Design the floor of a cupboard whose front has three facets. Datum: the middle of the case's front face; x to the side, y to the rear, heights from the floor's upper face.

- Inner faces around it: front rail at y = 18, out to x = ±297; then a post's flat face to (±337.6, 23.3); wing rail to (±617.7, 98.4); post to (±660, 139.9); then the ends, straight back. The back panel is at y = 394.
- Rails and ends have a groove 8 mm deep, from 8.8 to 18 mm down. The posts have none.
- A rear rail supports it 18 mm down.
- Four magnetic catches stand on it, at (±72, 29) and (±397.5, 50.8), each parallel to its door. Each has two 3 x 16 screws, 36 mm apart, through 3 mm ears.
- The back, 6 mm thick, is screwed to its rear edge with four 3 x 25 screws, at x = ±200 and ±600, 9 mm down.
- Load: 20 kg. Quantity: 300 a year.

Solid wood 376 mm from front to back would swell by some 3 mm and push the case apart. I use 18 mm oak-veneered plywood, which also lands on the rear rail. It is routed to the case's inner outline, with straight cuts across the posts.

The lower 9 mm runs on as a tongue, 7.5 mm long, into each rail and end. It has 0.2 mm of play in height and 0.5 mm at the tip. Cutting it to 9 mm from the underside keeps its fit when the sheet's thickness varies. Each tongue stops 10 mm short of the posts, which gives the cutter room for its 7 mm corner radius.

Eight pilots, 2.1 mm across and 14 mm deep, take the catches. Four more in the rear edge, 400 mm apart, hold the back. With support on every side, 20 kg hardly bends it.

The part in CadQuery (millimetres):

```python
"""Floor: veneered plywood with a barefaced tongue for each rail or end."""

import math
import cadquery as cq

HALF = 678
CANT, RIDGE, DEPTH = 15, 320, 400
HEADINGS = (-90, -CANT, 0, CANT, 90)
FACET_POST = 23
CORNER_POST = 44
BOARD = 18
BACK = 6
SLACK = 0.5
TONGUE, GROOVE, TONGUE_SETBACK, TONGUE_R = 9, 8, 10, 7
REAR = DEPTH - BACK
DOOR_W = 300
DOOR_GAP = 4
OVERLAP = 5
STILE = 43
SIGHT = DOOR_W - 2 * STILE
WING, FRONT = DOOR_W - 2 * OVERLAP, 2 * (RIDGE - FACET_POST)
SPANS = (SIGHT, WING, FRONT, WING, SIGHT)
PAIR = (DOOR_W + DOOR_GAP) / 2
DOORS = [(1, 0, -1), (2, -PAIR, -1), (2, PAIR, 1), (3, 0, 1)]  # side, middle, hinged edge
SHORT = 16
LONG = 25
PILOT = 2.1
BACK_SCREWS = range(-600, 601, 200)
CATCH_X = 80
CATCH_Y = 29
CATCH_EARS = 18
EAR = 3
EAR_PILOT = SHORT - EAR + 1
BACK_PILOT = LONG - BACK + 1


def corners():
    y = (HALF - RIDGE) * math.tan(math.radians(CANT))
    return [(-HALF, DEPTH), (-HALF, y), (-RIDGE, 0), (RIDGE, 0), (HALF, y), (HALF, DEPTH)]


def length(i):
    return math.dist(*corners()[i:i + 2])


def side(i):
    """The left end of a side's outer face: x runs along it, y into the case."""
    x, y = corners()[i]
    return cq.Location((x, y, 0), (0, 0, 1), HEADINGS[i])


def opening(i):
    """The same, at the middle of the side's tongue."""
    middle = (CORNER_POST if i in (0, 4) else FACET_POST) + SPANS[i] / 2
    return side(i) * cq.Location((middle if i > 1 else length(i) - middle, 0, 0))


def point(i, x, y):
    """A point of an opening, in the case's x and y."""
    return (opening(i) * cq.Location((x, y, 0))).toTuple()[0][:2]


# The lower layer carries the tongues, the upper one stops at their shoulders
inner = []
lower = cq.Workplane("XY", origin=(0, 0, -BOARD)).moveTo(BOARD - HALF, REAR)
for i, span in enumerate(SPANS):
    x, tip = span / 2 - TONGUE_SETBACK, BOARD - GROOVE + SLACK
    start, end = point(i, -span / 2, BOARD), point(i, span / 2, BOARD)
    lower = (
        lower.lineTo(*start)
        .lineTo(*point(i, -x - TONGUE_R, BOARD))
        .tangentArcPoint(point(i, -x, BOARD - TONGUE_R), relative=False)
        .lineTo(*point(i, -x, tip))
        .lineTo(*point(i, x, tip))
        .lineTo(*point(i, x, BOARD - TONGUE_R))
        .tangentArcPoint(point(i, x + TONGUE_R, BOARD), relative=False)
        .lineTo(*end)
    )
    inner += [start, end]
lower = lower.lineTo(HALF - BOARD, REAR).close().extrude(TONGUE)

rear = [(HALF - BOARD, REAR), (BOARD - HALF, REAR)]
upper = cq.Workplane("XY").polyline(inner[1:-1] + rear).close().extrude(TONGUE - BOARD)
panel = lower.union(upper)

# Pilots for the door catches
catch_ears = [
    point(i, x - hand * CATCH_X + reach, CATCH_Y)
    for i, x, hand in DOORS
    for reach in (-CATCH_EARS, CATCH_EARS)
]
panel = panel.cut(
    cq.Workplane("XY").pushPoints(catch_ears).circle(PILOT / 2).extrude(-EAR_PILOT)
)

# The back's screws in the panel's rear edge
panel = panel.cut(
    cq.Workplane("XZ", origin=(0, REAR, -BOARD / 2))
    .pushPoints([(x, 0) for x in BACK_SCREWS[::2]])
    .circle(PILOT / 2)
    .extrude(BACK_PILOT)
)

result = panel
```
